This is the upper body of a drawing robot for children, a round character with two ears and an open front for its face panel. Heights z are from the table; x = y = 0 is the body's axis; the face looks to −y.

- Sits at z 67.5 on a shell of 55.3 mm outer radius; in front of y −25 the joint rises to z 73.4 at y −34.8. That shell's lip is 1.1 thick, 2.2 high, outer radius 54.0, where y > 35.
- Arms: sides free from y −23 to 30 below z 69.
- Face panel, screwed to the frame, lies 0.15 mm inside the shell's wall. The opening's edge must cover the panel's, which runs through y −22.6 at z 89, y −22.2 at z 108 and y −17.9 at z 132.
- Frame screwed up against z 107 at (±39, −13) and (±38, 11), screws 2.6 × 10.
- Buttons at y −1.5: 24.5 × 24 mm (corners 8.5) at x 0, ovals 8.6 × 11 at x ±22. Their flanges stop at z 129.5.
- Switch board screwed up against z 122 at (±30.3, −1.5), screws 2.2 × 6.5.
- Cards 54 × 0.4 mm enter at y 22.5; their guide starts at z 122.
- Speaker 28 mm, rim 1.1 thick, front at y 48.4, centre z 84.
- Height limit z 155. Falls 75 cm. Yearly need: 100,000.

Everything inside the head is loaded from below, so every boss and guide hangs from the dome and draws out downward with the mould's core. The shell is injection-moulded ABS with a 2.4 mm wall.

Button guides with 1.3 mm walls reach down to z 129.5, where they stop the flanges. The holes leave 0.2 mm round each button at the crown and widen downward with the draft. The ears are 5.6 mm thick near their tops. Solid, they would sink as they cool, so they are cored from below to 1.6 mm walls.

The speaker slides up into two rails with 1.3 mm grooves for its 1.1 mm rim, and is glued there, since the rails are open below. It sounds through 37 holes of 2.3 mm, which face backwards and need the only slide. The card slot measures 55.4 × 2.4 mm at its lower end and widens toward the top, since the mould's cavity forms it. A rebate with 0.15 mm of clearance outside the lower shell's lip lines up the seam.

CAD program (build123d, mm):

```python
"""Head shell."""

import functools
import math
from build123d import *

UP = (Align.CENTER, Align.CENTER, Align.MIN)
CUT = Mode.SUBTRACT
DRAFT = 0.7
SLOPE = math.tan(math.radians(DRAFT))
SHUT_OFF = 3  # lean of the edges along which a mould's halves shut on each other
SHUT_SLOPE = math.tan(math.radians(SHUT_OFF))
PLATE = 2  # wall of the inner mouldings
LEAD_IN = 0.3
PLAIN_PIN = 6  # the deepest hole without draft
FAR = 70  # beyond the body on every side
SMALL_L = 6.5
SMALL_PILOT = 1.75
SMALL_BOSS = 4.6
CASE_L = 10
CASE_PILOT = 2.1
CASE_BOSS = 5.4
WALL = 2.4
BODY_R, WAIST_Z, CROWN_Z = 55.3, 66, 137
DOME = [(BODY_R, WAIST_Z), (55, 79), (54.2, 92), (52.9, 101), (50.6, 109.5), (47.1, 117), (42, 124), (33, 130.4), (20, 135.1), (0, CROWN_Z)]
SEAM_Z = 67.5  # head and lower shell part at the arm slots
LIP_Y, LIP_T, LIP_H = 35, 1.1, 2.2
SLOT_FRONT, SLOT_LOW, SLOT_HIGH, SLOT_R = -25, 49.5, 69.5, 1.8
SLOT_BACK = 32
JAW = (-34.8, 73.4)
CHEEK = (-31.3, 82.8)
TEMPLE = (-26.2, 91.3)
HOOD = [TEMPLE, (-25.7, 108), (-23.8, 122), (-20, 133), (-16, 141)]
HOOD_R = 1.4
FACE_GAP = 0.15
FACE_TUCK = [(51.7, 62), (52.4, 71)]
EAR_Y, EAR_T, EAR_EDGE, EAR_BLEND, EAR_WALL = -2.5, 5.6, 1, 0.8, 1.6
EAR_X, EAR_Z, EAR_R = 40, 128.7, 8.6
EAR_IN, EAR_OUT, EAR_ROOT = 22, 2.5, 104  # lean of the inner and outer edge, and where they start
BUTTON_Y = -1.5
BIG_W, BIG_L, BIG_R = 24.5, 24, 8.5
OVAL_X = 22
OVAL_W = 8.6
OVAL_L = 11
BUTTON_WALL = 1.3
BUTTON_GAP = 0.2
BUTTON_SEAT = 129.5
CARD_Y, CARD_SLOT_W, CARD_SLOT_T, CARD_WALL, CARD_GUIDE_Z = 22.5, 55.4, 2.4, 1.6, 122  # takes a 54 mm card
SPEAKER_Y, SPEAKER_Z, GRILLE_HOLE, GRILLE_PITCH = 48.4, 84, 2.2, 3.6
DECK_Z = 105
DECK_SCREWS = [(39, -13), (38, 11)]
SPEAKER_D = 28
SPEAKER_RIM_T = 1.1
BOARD_T = 1.6
KEYS_Z = 120.4
KEYS_HOLE_X = 30.3


def both_sides(*points):
    return [(side * x, *rest) for x, *rest in points for side in (1, -1)]


def turned(x, y, angle):
    c, s = math.cos(math.radians(angle)), math.sin(math.radians(angle))
    return x * c - y * s, x * s + y * c


def peg(d, root, tip, mode=Mode.ADD):
    """A round post or core pin along z: d across at its tip, and drafted from its root."""
    radii = d / 2 + abs(tip - root) * SLOPE, d / 2
    with Locations((0, 0, min(root, tip))):
        Cone(*(radii if root < tip else radii[::-1]), abs(tip - root), align=UP, mode=mode)


def fin(w, l, root, tip, mode=Mode.ADD, slope=SLOPE):
    """A rib or core blade along z: w by l at its tip, and drafted from its root."""
    grow = abs(tip - root) * slope
    with Locations(Location((0, 0, root), (90 if root < tip else -90, 0, 0))):
        Wedge(w + 2 * grow, abs(tip - root), l + 2 * grow, grow, grow, w + grow, l + grow, align=(Align.CENTER, Align.MIN, Align.CENTER), mode=mode)


def pilot(d, mouth, end):
    """A hole along z with a lead-in at its mouth; a deep one narrows inward, for draft."""
    depth = abs(end - mouth)
    with Locations(Location((0, 0, mouth), (0 if mouth < end else 180, 0, 0))):
        if depth > PLAIN_PIN:
            Cone(d / 2 + 0.03, d / 2 + 0.03 - 0.8 * SLOPE * depth, depth, align=UP, mode=CUT)
        else:
            Cylinder(d / 2, depth, align=UP, mode=CUT)
        Cone(d / 2 + LEAD_IN, d / 2, LEAD_IN, align=UP, mode=CUT)


def ring(points, arc=360, turn=0):
    """A solid of revolution about z from (radius, height) corners; an arc of it is centred on the direction turn."""
    with BuildPart(mode=Mode.PRIVATE) as solid:
        with BuildSketch(Plane.XZ.rotated((0, 0, turn - arc / 2))):
            Polygon(*points, align=None)
        revolve(axis=Axis.Z, revolution_arc=arc)
    return solid.part


def across(points):
    """A prism through the whole body from side to side, from (y, z) corners."""
    with BuildPart(mode=Mode.PRIVATE) as solid:
        with BuildSketch(Plane.YZ):
            Polygon(*points, align=None)
        extrude(amount=2 * FAR, both=True)
    return solid.part


def inset_curve(points, tangents, inset):
    """Points of a smooth profile with the given end tangents, moved inward."""
    curve = Edge.make_spline([Vector(*p) for p in points], [Vector(*t) for t in tangents])
    places = [curve.param_at_point(p) for p in points]
    return [(r - inset * curve.tangent_at(u).Y, z + inset * curve.tangent_at(u).X) for (r, z), u in zip(points, places)]


DOME_TANGENTS = [(-0.015, 1), (-1, 0)]


@functools.cache
def dome(inset=0, chin=False):
    """The head, solid; with chin, its lower end tucks in as the face does."""
    points = inset_curve(DOME, DOME_TANGENTS, inset)
    if chin:
        points = [(r - inset + WALL + FACE_GAP, z) for r, z in FACE_TUCK] + points[1:]
    points[-1] = (0, CROWN_Z - inset)
    with BuildPart(mode=Mode.PRIVATE) as solid:
        with BuildSketch(Plane.XZ.rotated((0, 0, 80))):
            with BuildLine():
                Spline(*points, tangents=[(0.1, 1), DOME_TANGENTS[1]] if chin else DOME_TANGENTS)
                Polyline(points[-1], (0, points[0][1]), points[0])
            make_face()
        revolve(axis=Axis.Z)
    return solid.part


def arm_slots():
    lean = (SEAM_Z - SLOT_LOW) * SHUT_SLOPE
    with BuildPart(mode=Mode.PRIVATE) as solid:
        with BuildSketch(Plane.YZ) as window:
            Polygon((SLOT_FRONT + lean, SLOT_LOW), (SLOT_BACK - lean, SLOT_LOW), (SLOT_BACK, SEAM_Z), (SLOT_BACK, SLOT_HIGH), (SLOT_FRONT, SLOT_HIGH), (SLOT_FRONT, SEAM_Z), align=None)
            fillet(window.vertices().filter_by(lambda v: abs(v.Y - SEAM_Z) > 0.1), SLOT_R)
        extrude(amount=2 * FAR, both=True)
    return solid.part


def lip(gap):
    """The lower shell's locating lip round the back; with a gap, its rebate in the head."""
    inner = BODY_R - WALL - 4 * gap
    arc = 2 * math.degrees(math.acos((LIP_Y - 2 * gap) / BODY_R))
    outer = BODY_R - WALL + LIP_T + gap
    return ring([(inner + 0.06, SEAM_Z - 1), (outer + 0.05, SEAM_Z - 1), (outer, SEAM_Z + LIP_H + gap), (inner + 0.12, SEAM_Z + LIP_H + gap)], arc, 90)


def on_skin(edge, skin):
    return skin.shells()[0].distance_to(edge @ 0.5) < 0.01


def ear(inset):
    """The ear at +x, down into the head; with an inset, the pocket that cores it from below."""
    r, half = EAR_R - inset, EAR_T / 2 - inset
    (ax, az), (bx, bz) = turned(-r, 0, -EAR_IN), turned(r, 0, EAR_OUT)
    a, b = (EAR_X + ax, EAR_Z + az), (EAR_X + bx, EAR_Z + bz)
    inner_foot = (a[0] - (a[1] - EAR_ROOT) * math.tan(math.radians(EAR_OUT if inset else EAR_IN)), EAR_ROOT)
    outer_foot = (b[0] + (b[1] - EAR_ROOT) * math.tan(math.radians(EAR_OUT)), EAR_ROOT)
    grow = (CROWN_Z + 1 - EAR_ROOT) * SLOPE
    with BuildPart(mode=Mode.PRIVATE) as solid:
        with BuildSketch(Plane.XZ.offset(-EAR_Y)):
            with BuildLine():
                Polyline(a, inner_foot, outer_foot, b)
                ThreePointArc(b, (EAR_X, EAR_Z + r), a)
            make_face()
        extrude(amount=EAR_T, both=True)
        add(across([(EAR_Y - half - grow, EAR_ROOT - 1), (EAR_Y + half + grow, EAR_ROOT - 1), (EAR_Y + half, CROWN_Z + 1), (EAR_Y - half, CROWN_Z + 1)]), mode=Mode.INTERSECT)
        if not inset:
            fillet(solid.edges().filter_by(lambda e: (e @ 0.5).Z > EAR_ROOT + 1 and abs((e @ 0.5).Y - EAR_Y) > half - 0.1), EAR_EDGE)
    return solid.part


def button_prism(big, grow, root, tip):
    """A button's outline, grown all round at its tip and drafted from its root."""
    with BuildPart(mode=Mode.PRIVATE) as solid:
        for z, more in ((root, grow + abs(tip - root) * SLOPE), (tip, grow)):
            with BuildSketch(Plane.XY.offset(z)):
                if big:
                    RectangleRounded(BIG_W + 2 * more, BIG_L + 2 * more, BIG_R + more)
                else:
                    Ellipse(OVAL_W / 2 + more, OVAL_L / 2 + more)
        loft(ruled=True)
    return solid.part


BUTTONS = [(True, 0), (False, OVAL_X), (False, -OVAL_X)]
GRILLE = [(0, 0)] + [turned(k * GRILLE_PITCH, 0, 60 * i / k) for k in (1, 2, 3) for i in range(6 * k)]


def speaker_rail():
    """The rail at +x that takes the speaker's rim from below."""
    low, groove = SPEAKER_Z - SPEAKER_D / 4, SPEAKER_RIM_T + 0.2
    with BuildPart(mode=Mode.PRIVATE) as rail:
        with Locations((SPEAKER_D / 2 + 0.2, SPEAKER_Y + 2.4)):
            fin(3.2, 10, DECK_Z + 8, low)
        with BuildSketch(Plane.XZ.offset(-SPEAKER_Y)):
            with Locations((0, SPEAKER_Z)):
                Circle(SPEAKER_D / 2 + 0.1)
            Polygon((0, SPEAKER_Z), (0, low - 1), (SPEAKER_D / 2 + 0.3, low - 1), (SPEAKER_D / 2 + 0.1, SPEAKER_Z), align=None)
        extrude(amount=groove, mode=CUT)
    return rail.part


def card_slot():
    with BuildPart(mode=Mode.PRIVATE) as solid:
        with Locations((0, CARD_Y)):
            fin(CARD_SLOT_W, CARD_SLOT_T, CROWN_Z, CARD_GUIDE_Z)
    return solid.part


def grille_holes():
    with BuildPart(mode=Mode.PRIVATE) as solid:
        with Locations(Plane.XZ.offset(-SPEAKER_Y) * Location((0, SPEAKER_Z))):
            with Locations(*GRILLE):
                peg(GRILLE_HOLE, -10, 0)
    return solid.part


with BuildPart() as inside:
    for big, x in BUTTONS:  # button guides
        with Locations((x, BUTTON_Y)):
            add(button_prism(big, BUTTON_GAP + BUTTON_WALL, CROWN_Z, BUTTON_SEAT))
    with Locations(*both_sides((KEYS_HOLE_X, BUTTON_Y))):
        peg(SMALL_BOSS, CROWN_Z, KEYS_Z + BOARD_T)
        pilot(SMALL_PILOT, KEYS_Z + BOARD_T, KEYS_Z + SMALL_L + 1)
    with Locations(*both_sides(*DECK_SCREWS)):
        peg(CASE_BOSS, CROWN_Z, DECK_Z + PLATE)
        pilot(CASE_PILOT, DECK_Z + PLATE, DECK_Z + CASE_L + 4)
    with Locations((0, CARD_Y)):  # throat of the card slot
        fin(CARD_SLOT_W + 2 * CARD_WALL, CARD_SLOT_T + 2 * CARD_WALL, CROWN_Z, CARD_GUIDE_Z + 0.5)
    add([speaker_rail(), mirror(speaker_rail(), Plane.YZ, mode=Mode.PRIVATE)])
    add(dome(WALL / 2), mode=Mode.INTERSECT)
with BuildPart() as shell:
    add(dome())
    with BuildSketch(Plane.YZ):
        with BuildLine():
            Polyline(HOOD[-1], (FAR, HOOD[-1][1]), (FAR, SEAM_Z), (SLOT_FRONT, SEAM_Z), JAW)
            ThreePointArc(JAW, CHEEK, TEMPLE)
            Spline(*HOOD)
        make_face()
    extrude(amount=FAR, both=True, mode=Mode.INTERSECT)
    fillet(shell.edges().filter_by(lambda e: (e @ 0.5).Y < HOOD[-1][0] and (e @ 0.5).Z > JAW[1] + 1 and on_skin(e, dome())), HOOD_R)
    ears = [ear(0), mirror(ear(0), Plane.YZ, mode=Mode.PRIVATE)]
    add(ears)
    fillet(shell.edges().filter_by(lambda e: abs((e @ 0.5).Y - EAR_Y) < EAR_T and any(on_skin(e, one) for one in ears) and on_skin(e, dome())), EAR_BLEND)
    add(dome(WALL), mode=CUT)
    add(arm_slots(), mode=CUT)
    add(lip(0.15), mode=CUT)
    add(inside.part)
    add([ear(EAR_WALL), mirror(ear(EAR_WALL), Plane.YZ, mode=Mode.PRIVATE)], mode=CUT)
    for big, x in BUTTONS:
        with Locations((x, BUTTON_Y)):
            add(button_prism(big, BUTTON_GAP, BUTTON_SEAT - 1, CROWN_Z + 1), mode=CUT)
    add([card_slot(), grille_holes()], mode=CUT)

result = shell.part
```
